Under a sweeping and vacuuming robot, a polypropylene litter tray ends 17 mm above the floor. Air must be drawn along the floor, so most of that opening has to be closed over a width of about 320 mm, yet litter up to 17 mm high must still get through to the brush behind. The closing piece belongs on the tray's flat rear wall and leaves the machine with it. A roller brush 60 mm in diameter turns close behind, its axis 30 mm up and 32 mm from the wall. Wet grit and detergent are normal. 3,000 pieces a year.

A whole flap would push litter ahead of it, so I cut the flap into 43 fingers, each about 6 mm wide, 14.5 long and 0.5 thick. They end 2.5 mm above the floor and don't wear on it. With a soft grade of about 3 MPa, folding one takes only some 0.003 N, so a crumb passes and its neighbours stay shut. The slits are 1.5 mm wide.

The fingers hang from a strip that laps 8 mm up the wall. Its back is thickened to 1.6 mm, to give a body for welding. It can't be much thicker: at that height the brush passes 2.5 mm from the wall, which leaves 0.9 mm.

I mould it in a polypropylene-based TPE, because that welds to the tray without glue or screws. One side is flat, so the mould parts there and is gated at the thick back.

The model, in FreeCAD:

```python
"""Front lip. A limp fringe on the tray's rear wall. It keeps the air near the floor; 0.003 N folds a finger back, and litter up to 17 high passes.

Drawn lying flat: y runs up from the tray's lower edge, which is 17 above the floor, and z from the tray's wall toward the brush.
"""

import math
import FreeCAD as App
import Part
from FreeCAD import Vector

TRAY_Z = (17, 69)
NOZZLE_GAP, FRINGE_T, FRINGE_LAP, FRINGE_SLIT, FINGERS = 2.5, 0.5, 8, 1.5, 43
LONG_LIP_X = (-179, 143)
Z = Vector(0, 0, 1)


def span(middle, size):
    return middle - size / 2, middle + size / 2


def rect(u, v):
    return [(u[0], v[0]), (u[1], v[0]), (u[1], v[1]), (u[0], v[1])]


def outline(points, r):
    """A polygon with rounded corners."""
    spots = [Vector(x, y, 0) for x, y in points]
    corners = []
    for k, spot in enumerate(spots):
        a, b = (spot - spots[k - 1]).normalize(), (spots[(k + 1) % len(spots)] - spot).normalize()
        turn = a.getAngle(b)
        leg = r * math.tan(turn / 2)
        corners.append((spot - a * leg, spot + (b - a).normalize() * (r / math.cos(turn / 2) - r), spot + b * leg))
    edges = []
    for before, corner in zip(corners[-1:] + corners, corners):
        edges.append(Part.LineSegment(before[-1], corner[0]).toShape())
        edges.append(Part.Arc(*corner).toShape())
    return Part.Face(Part.Wire(edges))


left, right = LONG_LIP_X
free, pitch = TRAY_Z[0] - NOZZLE_GAP, (right - left) / FINGERS
slits = [span(left + k * pitch, FRINGE_SLIT) for k in range(1, FINGERS)]
edge = [spot for a, b in slits for spot in ((a, -free), (a, 0), (b, 0), (b, -free))]
fringe = outline([(left, -free), *edge, (right, -free), (right, FRINGE_LAP), (left, FRINGE_LAP)], 0.6).extrude(Z * FRINGE_T)
back = outline(rect((left, right), (1.5, FRINGE_LAP)), 0.6).extrude(Z * 1.6)  # its back

result = fringe.fuse(back).removeSplitter()
Part.show(result)
```
